One support is wanted for a navigation box that rides above a ballast cylinder, inside a sealed tube. Datum: the rear face of the cylinder's front end block, and the cylinder's axis.

The rear end block begins at 230 mm, and both blocks stand 55 mm above the axis. Between them the barrel has a radius of 52.5 mm. On either side runs a rail with its inner face 96 mm off centre. Each has M4 threads at 20 and 212 mm, 62.5 mm above the axis, to be screwed from inside. The box is 170 × 150 mm and weighs about 1 kg with the radio on its lid. It is fixed from below by four 2.9 mm tapping screws, at 37 and 195 mm and 69 mm to each side. Keep the box as low as you can, since headroom in the tube is short. Dry air, with shocks from handling.

Setting the box low means using the gap between the end blocks. I make a shallow channel from 2 mm 5052-H32 sheet, which bends without cracking, cut by laser and folded upward along both sides.

It is 217 mm long, so it drops between the blocks with 7 mm free in front and 6 mm behind. Its underside lies 53 mm above the axis, 0.5 mm over the barrel and below the tops of the blocks. The box then stands at 55 mm.

The channel is 192 mm wide outside, so both flanges lie flat against the rails. They rise 21 mm, enough to hold the M4 screws clear of the bend, in 4.5 mm holes. They also stiffen the floor along its length. The inside bend radius is 2 mm, equal to the sheet. Four 3.4 mm holes in the floor take the box's screws. The tray is anodised blue.

The model, in build123d:

```python
"""Front tray. X runs aft and Z up; the rear face of the cylinder's front end block is at X = 488, and the cylinder's axis at Y = 0, Z = -40."""

import math
from typing import NamedTuple
from build123d import *

CUT = Mode.SUBTRACT
PORT, STARBOARD = -1, 1
SIDES = (PORT, STARBOARD)
AFT = (1, 0, 0)
RAIL = 15
RAIL_Y = 96
PAN_T = 2
SHEET_BEND = 2
MAIN_TRAY_Z = 35
FRONT_TRAY, FRONT_TRAY_Z, FRONT_TRAY_SCREWS = (495, 712), 15, (508, 700)
POST = 6


class Case(NamedTuple):
    """An electronics box: its middle, its floor's height, its outer size without the lid, and its glands (x, y, way out)."""
    x: float
    z: float
    size: tuple
    glands: tuple


def side_glands(port, starboard):
    return tuple((x, side * 60, (0, side, 0)) for side, row in zip(SIDES, (port, starboard)) for x in row)


CASES = {"Navigation": Case(604, FRONT_TRAY_Z, (170, 150, 52), tuple((85, y, AFT) for y in (-42, -14, 14, 42))),
         "Computer": Case(872, MAIN_TRAY_Z, (195, 120, 59), side_glands((-36, -12, 12, 36), (-36, -12, 12, 36))),
         "Supply": Case(1025, MAIN_TRAY_Z, (96, 120, 50), side_glands((-25, 0, 25), (-25, 0, 25))),
         "Driver": Case(1182, MAIN_TRAY_Z, (195, 120, 60), side_glands((-74, -48, 0, 58), (-74, -48, -12, 11, 34, 58)))}


def grid(pitch, at=(0, 0)):
    """The two or four places of a rectangular screw pattern."""
    return sorted({(at[0] + i * pitch[0] / 2, at[1] + j * pitch[1] / 2) for i in SIDES for j in SIDES})


def rod(d, start, end, mode=Mode.ADD):
    way = Vector(end) - Vector(start)
    add(Solid.make_cylinder(d / 2, way.length, Plane(start, z_dir=way)), mode=mode)


CLEAR = {3: 3.4, 4: 4.5, 5: 5.5, 6: 6.6, 8: 9, 10: 11}


def channel(x0, x1, half_width, web_z, rim_z):
    """A bent channel along X: the outer face of its web at web_z, its flanges ending at rim_z."""
    way = math.copysign(1, rim_z - web_z)
    with BuildPart() as bent:
        with BuildSketch(Plane.YZ.offset(x0)):
            with Locations((0, web_z + way * 100)):
                RectangleRounded(2 * half_width, 200, SHEET_BEND + PAN_T)
                RectangleRounded(2 * (half_width - PAN_T), 200 - 2 * PAN_T, SHEET_BEND, mode=CUT)
            with Locations((0, (web_z + rim_z) / 2)):
                Rectangle(3 * half_width, abs(rim_z - web_z), mode=Mode.INTERSECT)
        extrude(amount=x1 - x0)
    return bent.part


def pierce(floor_holes, wall_holes):
    for x, y, d in floor_holes:
        rod(d, (x, y, -100), (x, y, 100), CUT)
    for x, z, d in wall_holes:
        rod(d, (x, -100, z), (x, 100, z), CUT)


def case_posts(name):
    return grid([s - 2 * POST for s in CASES[name].size[:2]])


def tray_holes(*names):
    return [(CASES[name].x + x, y, CLEAR[3]) for name in names for x, y in case_posts(name)]


UPPER_Z = 1.5 * RAIL
FRONT_TRAY_RIM = 34
FRONT_TRAY_HOLES = tray_holes("Navigation"), [(x, UPPER_Z, CLEAR[4]) for x in FRONT_TRAY_SCREWS]

with BuildPart() as tray:
    add(channel(*FRONT_TRAY, RAIL_Y, FRONT_TRAY_Z - PAN_T, FRONT_TRAY_RIM))
    pierce(*FRONT_TRAY_HOLES)

result = tray.part
```
